Between a wafer pod's door and its frame, one closed loop must keep out air-borne particles. The door is 365 x 307 mm with 18 mm corners. It has a groove all round, 2.7 mm wide and 2.2 mm deep, whose outer wall lies 7.3 mm in from the door's edge. With the door latched, a flat shoulder of the frame stands 3 mm above the groove's mouth. A hard rim of the door rises 4.8 mm outside the groove. The latches can spare about 60 N for the whole loop, and the door's seat may vary by some tenths of a millimetre. The loop meets nitrogen, ultrapure water and traces of process gas, dries at 70 C, and is changed by hand without glue. Production is 20,000 a year.

Sixty newtons over a loop of about 1.27 m is less than 0.05 N/mm, far too little to squeeze a solid cord. A lip that bends can seal with that. I press it from FKM, which stands the gases and the heat, as one loop without a joint.

The lip starts 1.4 mm thick at the groove's mouth, thins toward its edge and slants outward. Free, it stands 4.5 mm high; the shoulder at 3 mm bends it back by 1.5 mm, so a few tenths of error in the door's seat still leave contact. Its edge ends 2.3 mm short of the hard rim, which leaves room to bend. I expect about 50 N in all, still to be tested.

The foot is 2.3 mm wide at the bottom, so it enters easily, and swells to 3.2 mm halfway up. Each flank then presses 0.25 mm into the groove's wall and holds without glue. The mould parts on the lip's outer corner, away from the sealing edge.

The model, in build123d:

```python
"""Gasket. A foot for the door's groove and a slanting lip, drawn free: the frame's shoulder bends it back by 1.5.

The origin is the centre of the door's outer face, and z is the depth behind that face: the groove's mouth lies at z = 21, the shoulder at z = 24.
The section's points are (outward from the door's edge, z).
"""

from build123d import *

DOOR_W, DOOR_H, DOOR_R = 365, 307, 18
GASKET_LIP = [(-7.3, 21), (-4.8, 25), (-5.4, 25.5), (-8.7, 21)]
GASKET_FOOT = [(-10, 21), (-10.25, 19.9), (-9.8, 18.8), (-7.5, 18.8), (-7.05, 19.9)]  # a ridge on each flank grips the groove
width = DOOR_W
height = DOOR_H
radius = DOOR_R
section = GASKET_LIP + GASKET_FOOT

with BuildPart() as ring:
    with BuildSketch(mode=Mode.PRIVATE) as outline:
        RectangleRounded(width, height, radius)
    with BuildSketch(Plane.XZ):
        Polygon(*[(width / 2 + out, z) for out, z in section], align=None)
    sweep(path=outline.wire())

result = ring.part
```
